This shaft carries a robot's upper arm between the two cheeks of its turret and turns with the arm. A separate strut lifts the arm, so the shaft passes no lifting torque. It does turn an encoder ring.

Positions along the axis, from the arm's middle, right positive, in mm:
- Arm hub: −30 to 30, bore 25, keyway for an 8 × 7 × 25 key.
- Ball bearings 25 × 42 × 9: 35 to 44 and −44 to −35.
- A loose ring fills −35 to −30.
- Encoder ring, bore 25.04, bonded to the shaft: −56.5 to −44.
- Covers close the space at 48.5 and −61.
- The shaft goes in from the right, through the finished arm.

The strut stands off-centre. At its rated 2.4 kN the right bearing takes 3.2 kN and the left one 0.8 kN the other way. Rain may reach it. 30 a year.

Entry from the right decides the layout. Only one shoulder can be solid: a 30 mm collar from 30 to 35 mm, between hub and right bearing. Everything to its left is a straight 25 mm journal that is tapped through the hub, oiled, with a soft mallet. It is no sliding fit: k6 in an H7 bore runs from 0.019 mm free to 0.015 mm tight. The encoder ring's seat is then wiped free of oil with solvent, or the bond won't hold. Circlip grooves, 23.9 mm in diameter and 1.3 mm wide, close the stack beyond the right bearing and beyond the encoder ring. The ends at −60 and 47.5 mm clear both covers by 1 mm.

The journals measure 25.008 mm, a light press in the bearings' inner rings. A closed key seat, 8 mm wide, 4 mm deep and 25 mm long, lies at the middle. It only makes the encoder ring follow the arm.

The right bearing's middle is 9.5 mm outside the hub: 3.2 kN × 9.5 mm = 30 N m. On a 25 mm shaft with a 12 mm bore that is 21 MPa. Plain C45 is ample, and the bore saves weight. The shaft is turned from bar, then the key seat is milled. Left bare, C45 would rust in the rain, so the shaft is then zinc-plated black, 0.008 mm thick. Little zinc reaches the middle of the long bore, which is greased instead. The sizes given here and in the model hold over the plate: the journals are turned to 24.992 mm.

The model, in FreeCAD:

```python
"""Shoulder shaft."""

import FreeCAD as App
import Part
from FreeCAD import Vector

LEAD_IN = 0.5
LIGHT_PRESS = 0.008
PRESS = 0.015
KEYS = {6: (2, 2, 1.2), 8: (3, 3, 1.8), 10: (3, 3, 1.8), 16: (5, 5, 3), 20: (3, 3, 1.8), 25: (8, 7, 4)}  # DIN 6885 by shaft: width, height, depth
CIRCLIPS = {20: 19, 25: 23.9}  # DIN 471 groove by shaft
CLIP_GROOVE = 1.3
BEARINGS = {"6002": (15, 32, 9), "6004": (20, 42, 12), "6005": (25, 47, 12), "6802": (15, 24, 5), "6803": (17, 26, 5), "6805": (25, 37, 7), "6905": (25, 42, 9),
            "708": (8, 22, 7), "7004": (20, 42, 12)}
CHEEK_X = 32
CHEEK_T = 8
RING_L = 12.5
UPPER_HALF = 25
UPPER_T = 5
PIVOT_D = 25
COLLAR_D = 30
CUP_SPIGOT = 5
JOURNAL_D = PIVOT_D + LIGHT_PRESS  # k6, over 0.008 mm of black zinc plate


def stepped(outside, inside, lead_in=LEAD_IN):
    """Half section of a turned piece from runs (diameter, from, to), low to high; outside corners get a lead-in chamfer."""
    p = [Vector(d / 2, 0, z) for d, *ends in outside for z in ends]
    p += [Vector(d / 2, 0, z) for d, *ends in inside for z in ends][::-1]
    corners = []
    for k, point in enumerate(p):
        a, b = p[k - 1] - point, p[(k + 1) % len(p)] - point
        if a.cross(b).y > 0 and min(a.Length, b.Length) > 2.4 * lead_in:
            corners += [point + a * (lead_in / a.Length), point + b * (lead_in / b.Length)]
        else:
            corners.append(point)
    return Part.Face(Part.makePolygon(corners + corners[:1]))


def clip_groove(diameter, z):
    """The run of a circlip groove that starts at z."""
    return CIRCLIPS[diameter], z, z + CLIP_GROOVE


def turn(outside, inside, lead_in=LEAD_IN):
    return stepped(outside, inside, lead_in).revolve(Vector(0, 0, 0), Vector(0, 0, 1), 360)


def key_seat(shaft, z, length):
    """A shaft's closed keyway, P9, on +x."""
    width, depth = KEYS[shaft][0] - PRESS, KEYS[shaft][2]
    x, r = shaft / 2 - depth, width / 2
    low, high = z - length / 2 + r, z + length / 2 - r
    edges = [
        Part.LineSegment(Vector(x, r, low), Vector(x, r, high)).toShape(),
        Part.Arc(Vector(x, r, high), Vector(x, 0, high + r), Vector(x, -r, high)).toShape(),
        Part.LineSegment(Vector(x, -r, high), Vector(x, -r, low)).toShape(),
        Part.Arc(Vector(x, -r, low), Vector(x, 0, low - r), Vector(x, r, low)).toShape(),
    ]
    return Part.Face(Part.Wire(edges)).extrude(Vector(shaft - x, 0, 0))


SHOULDER_SEAT = CHEEK_X + CHEEK_T - CUP_SPIGOT  # where the shoulder's bearings begin
UPPER_OUT, BEARING_W, PIVOT_KEY = UPPER_HALF + UPPER_T, BEARINGS["6905"][2], 25

right, left = SHOULDER_SEAT + BEARING_W, -SHOULDER_SEAT - BEARING_W - RING_L
shaft = turn([(JOURNAL_D, left - 3.5, left - CLIP_GROOVE), clip_groove(PIVOT_D, left - CLIP_GROOVE), (JOURNAL_D, left, UPPER_OUT), (COLLAR_D, UPPER_OUT, SHOULDER_SEAT),
              (JOURNAL_D, SHOULDER_SEAT, right), clip_groove(PIVOT_D, right), (JOURNAL_D, right + CLIP_GROOVE, right + 3.5)], [(12, left - 3.5, right + 3.5)])
shaft = shaft.cut(key_seat(PIVOT_D, 0, PIVOT_KEY))

result = shaft
Part.show(result)
```
